The housing at the end of a model helicopter's tail boom carries the tail shaft, the fin and a control lever.

Datum: tail shaft axis (along y) at the belt's mid-plane; x forward, z up.

- Boom: tube 11.11 mm across along x, ending at x = 13.5. It must be held firmly and come off for repair. A 2.1 mm hole in its -y side at x = 19.5 keeps it from turning.
- Belt: passes out of the boom within 4.5 mm of its axis to a pulley 10 mm long and 10 mm across.
- Two flanged bearings, 3 x 6 x 2.5 mm, flange 7.2 x 0.6 mm, with inner faces at y = 5 and -5; they take thrust both ways.
- Fin: M2 screws at (x 7.5, z 7.4) and (19.5, 9), seated at y = 7.5. A tapped belt-guard spacer stands at the first.
- Control lever: upright M2 pivot at x = 14, y = -16, seated at z = -7.2.
- A slider round the shaft comes in to y = -8.3.
- Outdoors; 5,000 a year.

Belt, shaft and boom must stay square to each other, so one milled block holds them all. Aluminium gives firm bearing seats, and 5,000 a year doesn't force a casting that would need the same machining afterwards.

The rear is a fork. Its cheeks reach from 5.6 to 7.5 mm off the mid-plane, so the bearing flanges bear on them from inside and take thrust either way. The slider still has 0.8 mm.

In front is a socket 10.5 mm deep. The boom stops against a shoulder, behind which a 9.5 mm bore lets the belt through. A slit of 1.7 mm and an M2 screw across it clamp the tube, and a second screw enters the boom's hole.

The fin's upper front screw uses the other end of the pinch screw's thread, which saves a lug. A 3.6 mm lug at the bottom reaches out to the control lever. The block is cut away round the socket to save weight at the tail. Anodising follows.

CAD program (build123d, mm):

```python
"""Tail case. The origin lies on the tail shaft; the boom comes from +x."""

import math
from build123d import *

SLIP = 0.03
LEAD_IN = 0.3  # the chamfer at the mouth of a seat
SHAFT_BEARING = (3, 6, 2.5)
TAIL_FLANGE_T = 0.6
M2_CLEAR = 2.2
PULLEY_HALF = 5
BOOM_D = 11.112
CASE_Y, CASE_R, CASE_SLOT, CASE_THROAT, CASE_SOCKET, CASE_END = 7.5, 7.2, PULLEY_HALF + TAIL_FLANGE_T, 11.5, 13.5, 24
CASE_LUG, CASE_LUG_T = 17, 3.6
CASE_POST, CASE_PINCH, CASE_SLIT, CASE_PINCH_Y = (7.5, 7.4), (19.5, 9), 1.7, -4
CASE_PEG_X, CASE_PEG_Y, SPOT_FACE = 19.5, -7.2, 4.2
SLIDER_Y = -16
CRANK_SHORT = 14
X, Y, Z = Vector(1, 0, 0), Vector(0, 1, 0), Vector(0, 0, 1)
CUT = Mode.SUBTRACT


def outline(corners):
    """A face through corners (a, b) or (a, b, radius)."""
    points, spans, edges = [Vector(c[0], c[1]) for c in corners], [], []
    for k, (corner, here) in enumerate(zip(corners, points)):
        radius = corner[2] if len(corner) > 2 else 0
        back, ahead = (points[k - 1] - here).normalized(), (points[(k + 1) % len(points)] - here).normalized()
        half = math.radians(back.get_angle(ahead)) / 2
        reach, rise = radius / math.tan(half), radius / math.sin(half) - radius
        spans.append((here + back * reach, here + (back + ahead).normalized() * rise, here + ahead * reach) if radius else (here,))
    for span, following in zip(spans, spans[1:] + spans[:1]):
        if len(span) == 3:
            edges.append(Edge.make_three_point_arc(*span))
        if (following[0] - span[-1]).length > 1e-6:
            edges.append(Edge.make_line(span[-1], following[0]))
    return Face(Wire(edges))


def oblong(a0, a1, b0, b1, radius=0):
    return outline([(a0, b0, radius), (a1, b0, radius), (a1, b1, radius), (a0, b1, radius)])


def lozenge(start, end, d_start, d_end=None):
    """Two circles and their common tangents."""
    p, q, r, s = Vector(*start), Vector(*end), d_start / 2, (d_end or d_start) / 2
    way = (q - p).normalized()
    left, right = (way.rotate(Axis.Z, side * math.degrees(math.acos((r - s) / (q - p).length))) for side in (1, -1))
    return Face(Wire([Edge.make_three_point_arc(p + left * r, p - way * r, p + right * r), Edge.make_line(p + right * r, q + right * s),
                      Edge.make_three_point_arc(q + right * s, q + way * s, q + left * s), Edge.make_line(q + left * s, p + left * r)]))


def several(things):
    return things if isinstance(things, list) else [things]


def slab(faces, axis, start, end, mode=Mode.ADD, taper=0):
    """Extrudes a face, or a list of them, from start to end along x, y or z; their a and b are the two other axes, in order."""
    way, plane = {"x": (X, Plane.YZ), "y": (Y, Plane.XZ), "z": (Z, Plane.XY)}[axis]
    placed = [Pos(way * start) * plane.location * face for face in several(faces)]
    extrude([face if face.normal_at().dot(way) * (end - start) > 0 else -face for face in placed], abs(end - start), taper=taper, mode=mode)


def peg(at, along, d, length, mode=Mode.ADD, taper=0):
    """A round boss that stands on a point, or on each of a list of them."""
    planes, narrow = [Plane(point, z_dir=along) for point in several(at)], d / 2 - length * math.tan(math.radians(taper))
    add([Solid.make_cone(d / 2, narrow, length, plane) if taper else Solid.make_cylinder(d / 2, length, plane) for plane in planes], mode=mode)


def hole(at, along, d, depth):
    peg(at, along, d, depth, CUT)


def lead_in(at, along, d):
    peg(at, along, d + 2 * LEAD_IN, LEAD_IN + 0.1, CUT, taper=45)


def seat(at, along, d, depth):
    """A bore with a lead-in."""
    hole(at, along, d, depth)
    lead_in(at, along, d)


SHAFT_SEAT = SHAFT_BEARING[1] + SLIP

(post_x, post_z), (pinch_x, pinch_z) = CASE_POST, CASE_PINCH
top = pinch_z + 2.4
side = [(-5, -5, 4.5), (4, -5, 4), (8, -CASE_R, 3), (CASE_END, -CASE_R), (CASE_END, top, 3), (CASE_LUG, top, 6), (post_x - 2.3, post_z + 2.5, 2.4), (post_x - 4.5, 5, 3.3), (-5, 5, 4.5)]
socket = [(-CASE_Y, -CASE_R, 7), (CASE_Y, -CASE_R, 7), (CASE_Y, top), (CASE_PINCH_Y, top), (CASE_PINCH_Y, 7, 3.3), (-CASE_Y, 3, 6)]
with BuildPart() as case:
    slab(outline(side), "y", -CASE_Y, CASE_Y)
    slab(oblong(-10, 10, -10, 15) - outline(socket), "x", CASE_LUG, CASE_END, CUT)
    slab(outline([(CRANK_SHORT - 3, SLIDER_Y - 2.7, 2.5), (CASE_LUG, SLIDER_Y - 2.7, 2.5), (CASE_LUG, 0), (CRANK_SHORT - 3, 0)]), "z", -CASE_R, CASE_LUG_T - CASE_R)  # for the bellcrank
    slab(outline([(-10, -CASE_SLOT), (CASE_THROAT, -CASE_SLOT, 1.7), (CASE_THROAT, CASE_SLOT, 1.7), (-10, CASE_SLOT)]), "z", -15, 15, CUT)
    seat((CASE_END, 0, 0), -X, BOOM_D + SLIP, CASE_END - CASE_SOCKET)
    hole((CASE_END, 0, 0), -X, 9.5, CASE_END - CASE_THROAT + 1)
    slab(lozenge((CASE_SOCKET + 1, 0), (CASE_END + 2, 0), CASE_SLIT), "z", 0, 15, CUT)
    hole((0, -10, 0), Y, SHAFT_SEAT, 20)
    hole((post_x, -10, post_z), Y, M2_CLEAR, 20)
    # The pinch screw bears on the metal of the right lug; the fin has a screw of its own in the other end of that thread
    hole((pinch_x, 0, pinch_z), -Y, M2_CLEAR, 10)
    hole((pinch_x, 0, pinch_z), Y, 2, 10)
    hole((CASE_PEG_X, 0, 0), -Y, 2, 10)
    hole([(pinch_x, CASE_PINCH_Y, pinch_z), (CASE_PEG_X, CASE_PEG_Y, 0)], -Y, SPOT_FACE, 4)
    hole((CRANK_SHORT, SLIDER_Y, -CASE_R), Z, 2, CASE_LUG_T)

result = case.part
```
